This is the hollow motor shaft of a robot's wrist joint: 3,000 rpm, up to 0.4 N m from motor or brake. A fixed-diameter cable tube, 12.4 mm outside, runs through it and must not touch.

What sits on it, in mm from its front end:
- lip seal for a 15 mm shaft: 1.5 to 4.5
- reducer's wave generator, bore 16, pressed: 6.5 to 15.5
- ball bearing, bore 17: 19 to 24
- magnet rotor, bore 19, bonded, fitted from the front: 27 to 41
- second bearing, bore 17: 44.5 to 49.5
- brake hub, bore 16.1 with a flat 7.44 from the axis: 51 to 59
- encoder ring, bore 16, pressed on last: 59 to 65.5

That last press may need 2 kN, which must not pass through the bearings; only the front end can be supported. 300 a year.

Every piece has to pass over the shaft to its place, so the diameters step down toward both ends from a 21 mm collar. The rotor comes from the front and stops at that collar, on a seat of 18.96 mm that leaves a film for the adhesive. The seat's front end is the shoulder for one bearing, and a short land behind the collar is the shoulder for the other; both journals are 17.01 mm. Wave generator and encoder ring are pressed on 16.03 mm.

The bore is 13 mm, so the cable tube has 0.3 mm a side. That leaves a wall of only 1 mm at the nose, which has to bear the 2 kN of the last press. Its end face, less the chamfer, is 21 mm², so the stress is about 95 MPa. 42CrMo4 bears that easily. As bar it has only about 30 HRC, and the seal's track should have at least 45, so the shaft is hardened.

A flat on the rear end turns the brake hub, so no keyway cuts the thin wall. The shaft is turned from bar, then hardened and tempered to 45 to 50 HRC; journals, hubs, rotor seat and seal track are then ground in one set-up, so that they run true.

The part in CadQuery (millimetres):

```python
"""Small rotor shaft, along z: its front end is at z = -44.5, its rear end at z = 21."""

import cadquery as cq

PRESS = 0.03  # interference of pressed parts
SLIP = 0.04  # taken off the rotor's seat, for the adhesive
LEAD_IN = 0.5
ENCODER_T = 2
READER_H, READ_GAP = 2.5, 0.5  # height of the encoders' read heads, and their gap over the tracks

spline_top, wave_t = -28, 9
floor, stator, rotor_bore = -20.5, (50, 30, 18), 19
bearing, shaft_bore, seal = (17, 26, 5, 19.9), 13, (15, 21, 3)
pillar = 20

wave_z, stator_top = spline_top - 1 - wave_t, floor + 1 + stator[2]
collar_top, wall_z = wave_z - 2, stator_top + 1.5
nose_end, back = collar_top - seal[2] - 1.5, wall_z + bearing[2] + 1.5
hub_d, board_z = bearing[0] - 1, back + pillar
flat, ring_top = hub_d / 2 - 0.6, board_z - READER_H - READ_GAP
shaft_end = ring_top - ENCODER_T - 0.5

hub, journal, seat, wave = hub_d + PRESS, bearing[0] + 0.01, rotor_bore - SLIP, spline_top - 1

# half section: (diameter, z) corners
nose = [
    (shaft_bore, nose_end),
    (seal[0] - 2 * LEAD_IN, nose_end), (seal[0], nose_end + LEAD_IN),
    (seal[0], wave_z),
]
front = [
    (hub - 2 * 0.3, wave_z), (hub, wave_z + 0.3), (hub, wave),
    (journal - 2 * 0.2, wave), (journal, wave + 0.2), (journal, floor),
    (seat - 2 * 0.3, floor), (seat, floor + 0.3), (seat, stator_top - 2),
]
collar = [(rotor_bore + 2, stator_top - 2), (rotor_bore + 2, stator_top), (seat, stator_top), (seat, wall_z)]
rear = [
    (journal, wall_z), (journal, back), (hub, back),
    (hub, shaft_end - LEAD_IN), (hub - 2 * LEAD_IN, shaft_end),
    (shaft_bore, shaft_end),
]

shaft = (
    cq.Workplane("XZ")
    .polyline([(d / 2, z) for d, z in nose + front + collar + rear])
    .close()
    .revolve(360, (0, 0, 0), (0, 1, 0))
)
flat_cut = (
    cq.Workplane("XY")
    .box(hub_d, hub_d, pillar, centered=(False, True, False))
    .translate((flat, 0, back))
)

result = shaft.cut(flat_cut)
```
